A belt-driven carriage runs along this 831 mm beam in a glue machine, which uses 400 a year. From the centre of its base, it holds two hardened 6 mm rods at x ±20, z 45; rollers of 17 mm run on their outer sides, with upright axes at x ±30.5. A 15 mm belt travels at z 51 and returns at z 27, and its 28 mm wide clamp reaches down to z 44.6. End blocks bolt on with M4 screws at x ±16, z 7 and 18. M5 screws hold the base at 102, 252, 512 and 662 mm from one end, and stops need M5 fixings anywhere along the sides at z 29. The load is 135 N on a base supported along nearly all its length. The same section must also serve as a bridge, laid on its side, with 92 N amid a 1,055 mm span.

Everything here runs lengthwise, so an extruded 6063-T6 section does nearly all the work; sawing, eight M4 threads and anodising finish it. It measures 45 x 50 mm.

Each rod groove wraps more than half the rod: its mouth is 5.7 mm for a 6 mm rod. Its lips can be rolled on, without screws. Above z 38 the section narrows to 42 mm, which leaves the rollers 1 mm.

A channel 30 mm wide and 6 deep clears the belt clamp by 1 mm a side. The belt returns inside a hollow 24 mm wide, protected from glue, under a 3 mm web. T-slots in base and sides take M5 nuts at any station. Four round ports run through for the end screws, tapped 12 mm deep.

As a bridge, the section offers about 240,000 mm⁴, so 92 N at mid-span bends it by 0.14 mm.

The model, in CadQuery:

```python
"""Y extrusion."""

import cadquery as cq

M4, M4_PITCH = 4, 0.7  # ISO 261 pitch

RAIL_W, RAIL_H = 45, 50
RAIL_LENGTH = 831
NECK_W, NECK_Z = 42, 38  # the extrusion narrows under the rollers
CHANNEL_W, CHANNEL_Z = 30, 44  # the belt and its jaws run here
HOLLOW_W, HOLLOW_Z, HOLLOW_CORNER = 24, (9.5, 41), 3  # the belt returns here
SLOT_MOUTH, SLOT_LIP, SLOT_W, SLOT_DEEP = 6.2, 1.8, 11, 6.5  # 6 mm T-slot for M5 nuts
SIDE_SLOT_Z = 29
PORT_X, PORT_Z, PORT_DEEP = 16, (7, 18), 12  # M4 screw ports
ROD_D, ROD_X, ROD_Z = 6, 20, 45  # the lips of their grooves are rolled onto the rods

# The right half of the outline, from the bottom slot round to the channel
half = [
    (SLOT_W / 2, SLOT_DEEP),
    (SLOT_W / 2, SLOT_LIP),
    (SLOT_MOUTH / 2, SLOT_LIP),
    (SLOT_MOUTH / 2, 0),
    (RAIL_W / 2, 0),
    (RAIL_W / 2, SIDE_SLOT_Z - SLOT_MOUTH / 2),
    (RAIL_W / 2 - SLOT_LIP, SIDE_SLOT_Z - SLOT_MOUTH / 2),
    (RAIL_W / 2 - SLOT_LIP, SIDE_SLOT_Z - SLOT_W / 2),
    (RAIL_W / 2 - SLOT_DEEP, SIDE_SLOT_Z - SLOT_W / 2),
    (RAIL_W / 2 - SLOT_DEEP, SIDE_SLOT_Z + SLOT_W / 2),
    (RAIL_W / 2 - SLOT_LIP, SIDE_SLOT_Z + SLOT_W / 2),
    (RAIL_W / 2 - SLOT_LIP, SIDE_SLOT_Z + SLOT_MOUTH / 2),
    (RAIL_W / 2, SIDE_SLOT_Z + SLOT_MOUTH / 2),
    (RAIL_W / 2, NECK_Z),
    (NECK_W / 2, NECK_Z),
    (NECK_W / 2, RAIL_H),
    (CHANNEL_W / 2, RAIL_H),
    (CHANNEL_W / 2, CHANNEL_Z),
]
outline = half + [(-x, z) for x, z in reversed(half)]

ports = [(x, z) for x in (-PORT_X, PORT_X) for z in PORT_Z]
rods = [(-ROD_X, ROD_Z), (ROD_X, ROD_Z)]

# The XZ workplane faces -Y, so negative distances run along the rail
front = cq.Workplane("XZ")
back = cq.Workplane("XZ", origin=(0, RAIL_LENGTH, 0))

hollow = (
    cq.Workplane("XZ")
    .center(0, sum(HOLLOW_Z) / 2)
    .rect(HOLLOW_W, HOLLOW_Z[1] - HOLLOW_Z[0])
    .extrude(-RAIL_LENGTH)
    .edges("|Y")
    .fillet(HOLLOW_CORNER)
)

result = (
    cq.Workplane("XZ")
    .polyline(outline)
    .close()
    .extrude(-RAIL_LENGTH)
    .cut(hollow)
    # rod grooves
    .copyWorkplane(front)
    .pushPoints(rods)
    .circle(ROD_D / 2)
    .cutBlind(-RAIL_LENGTH)
    # screw ports, threaded at both ends
    .copyWorkplane(front)
    .pushPoints(ports)
    .circle((M4 - M4_PITCH) / 2)
    .cutBlind(-RAIL_LENGTH)
    .copyWorkplane(front)
    .pushPoints(ports)
    .circle(M4 / 2)
    .cutBlind(-PORT_DEEP)
    .copyWorkplane(back)
    .pushPoints(ports)
    .circle(M4 / 2)
    .cutBlind(PORT_DEEP)
)
```
